Design the arm that reaches down from a gripper's jaw to a crankshaft journal. Origin on the shaft's axis, X along it, Z up. The jaw's holder has its flat underside at z = 143, with M12 threads at x = −19, y = −76 and −35, and 6 mm dowels at x = 0, y = −72 and −34. A gripping pad, 15 mm thick, bears on the arm's inner face at y = −45 from z = −43 to 43; it has a 14 mm high tongue at z = 0 and M4 threads at z = ±16. Below z = 78 the arm moves in a 27 mm gap between crank webs, and 50 mm are free under the axis. The pad pushes outward with up to 1.9 kN at z = 0. Coolant drips on it. 100 a year.

The gap allows little thickness, so the strength must come from depth. A blade 15 mm thick leaves 6 mm to each web; 40 mm deep, it sees 1,880 × 90 / 4,000 = 42 MPa where it begins to widen. Above that it grows from 40 to 62 mm, to spread the moment over the holder.

The M12 screws lie beside the blade, so a foot 13 mm thick reaches out to x = −30, with heads accessible from below. One hole comes within 2.25 mm of the foot's edge, a thin spot that I accept because the screw there is the less loaded one.

A groove 14 × 3 mm takes the pad's tongue and with it the shaft's weight. The pad's screws pass through the full depth from outside, heads sunk. The tip ends 43 mm below the axis and is bevelled by 15 mm outside. It is milled from 16MnCr5 and blackened.

The model, in build123d:

```python
"""Finger."""

import math
from collections import namedtuple
from functools import cache
from build123d import *

UP = (0, 0, 1)
FRONT = (0, -1, 0)
RIGHT = (1, 0, 0)
BOTH = (-1, 1)
Metric = namedtuple("Metric", "pitch clear head key sink")
M = {3: Metric(0.5, 3.4, 5.5, 2.5, 6.5), 4: Metric(0.7, 4.5, 7, 3, 7.5), 5: Metric(0.8, 5.5, 8.5, 4, 10), 6: Metric(1, 6.6, 10, 5, 11),
     8: Metric(1.25, 9, 13, 6, 14.5), 10: Metric(1.5, 11, 16, 8, 17.5), 12: Metric(1.75, 13.5, 18, 10, 20)}
DRILL_POINT = 118
REAM_STOCK = 0.15
M4_SINK = 4.5
LEAD = 0.5  # lead-in of seats and reamed holes
WEIGHT_R = 78
GROOVE_DEPTH = 3
BLOCK_H = 45
CARRIAGE_T = 37
BODY_H = 100
JAW_PROUD = 0.5
PLATE_NOSE_T = 8
NOSE_GAP = 0.5
HOLDER_H = 39
CORNER_R = 5.5
FINGER_T, FINGER_W, FINGER_OUT, FINGER_TIP, FINGER_BEVEL = 15, 40, -85, -43, 15
ROOT_W, ROOT_FROM, ROOT_TO, FOOT_X, FOOT_T = 62, 90, 108, -30, 13
FINGER_SCREW_X, FINGER_SCREW_YS, FINGER_DOWEL_YS = -19, (-76, -35), (-72, -34)  # dowels
CROSS_HOLE_D, CROSS_HOLE_AT = 3, (-50, 42)
PAD_SCREW_Z = 16
TONGUE_W = 14
TONGUE_H = 3
SHAFT_Z = WEIGHT_R
BEAM_Z = SHAFT_Z + 370
CARRIAGE_TOP = BODY_H + CARRIAGE_T
HEAD_ROOM = CARRIAGE_TOP + BLOCK_H - GROOVE_DEPTH  # from the gripper's face up to the beam
REACH = BEAM_Z - HEAD_ROOM - SHAFT_Z
HOLDER_Z = -JAW_PROUD - PLATE_NOSE_T - NOSE_GAP - HOLDER_H
FINGER_H = REACH + HOLDER_Z
FINGER_IN = FINGER_OUT + FINGER_W
Drilling = namedtuple("Drilling", "how d depth at out through lead pitch")


def drilled(d, depth, out, points, through=True, lead=0):
    return [Drilling("drill", d, depth, p, out, through, lead, 0) for p in points]


def reamed(d, depth, out, points, through=False):
    return [Drilling("ream", d, depth, p, out, through, LEAD, 0) for p in points]


def counterbored(size, sink, thickness, out, points):
    return [Drilling("flat", M[size].sink, sink, p, out, False, 0, 0) for p in points] + drilled(M[size].clear, thickness, out, points)


def pilot_hole(hole):
    """Diameter and depth of what the drill leaves before a tap or reamer follows."""
    if hole.how == "tap":
        return round((hole.d - hole.pitch) * 20) / 20, hole.depth + 3 * hole.pitch * (not hole.through)
    if hole.how == "ream":
        return round((hole.d - REAM_STOCK) * 20) / 20, hole.depth + 1 * (not hole.through)
    return hole.d, hole.depth


@cache
def hole_shape(hole):
    r, (core, deep) = hole.d / 2, pilot_hole(hole)
    outline = [(0, 0), (r + hole.lead, 0), (r, -hole.lead), (r, -hole.depth)]
    if hole.through or hole.how in ("flat", "bore"):
        outline += [(0, -hole.depth)]
    else:
        outline += [(core / 2, -hole.depth), (core / 2, -deep), (0, -deep - core / 2 / math.tan(math.radians(DRILL_POINT / 2)))]
    with BuildPart() as shape:
        with BuildSketch(Plane.XZ):
            Polygon(*dict.fromkeys(outline), align=None)
        revolve(axis=Axis.Z)
    return shape.part


def facing(at, out):
    return Location(Plane(at, z_dir=out))


def make_holes(table):
    add([facing(h.at, h.out) * hole_shape(h._replace(at=None, out=None)) for h in table], mode=Mode.SUBTRACT)


FINGER_HOLES = [
    *drilled(M[12].clear, FOOT_T, UP, [(FINGER_SCREW_X, y, FINGER_H) for y in FINGER_SCREW_YS]),
    *reamed(6, 9, UP, [(0, y, FINGER_H) for y in FINGER_DOWEL_YS]),
    *counterbored(4, M4_SINK, FINGER_W, FRONT, [(0, FINGER_OUT, s * PAD_SCREW_Z) for s in BOTH]),
    *drilled(CROSS_HOLE_D, FINGER_T, RIGHT, [(FINGER_T / 2, *CROSS_HOLE_AT)]),
]


def tongue(play):
    with BuildSketch() as key:
        with Locations((FINGER_IN, 0)):
            Rectangle(2 * (TONGUE_H - 5 * play), TONGUE_W - play)
    return key.sketch


@cache
def make_finger():
    """Its origin lies on the shaft's axis."""
    root = FINGER_OUT + ROOT_W
    with BuildPart() as finger:
        with BuildSketch(Plane.YZ) as side:
            Polygon((FINGER_OUT, FINGER_H), (FINGER_OUT, FINGER_TIP + FINGER_BEVEL), (FINGER_OUT + FINGER_BEVEL, FINGER_TIP), (FINGER_IN, FINGER_TIP),
                    (FINGER_IN, ROOT_FROM), (root, ROOT_TO), (root, FINGER_H), align=None)
            fillet(side.vertices().sort_by_distance((FINGER_IN, ROOT_FROM, 0))[0], 2 * CORNER_R)
            add(tongue(0), mode=Mode.SUBTRACT)
        extrude(amount=FINGER_T / 2, both=True)
        with Locations((FOOT_X, FINGER_OUT, FINGER_H)):
            Box(-FOOT_X, ROOT_W, FOOT_T, align=(Align.MIN, Align.MIN, Align.MAX))
        make_holes(FINGER_HOLES)
    return finger.part


result = make_finger()
```
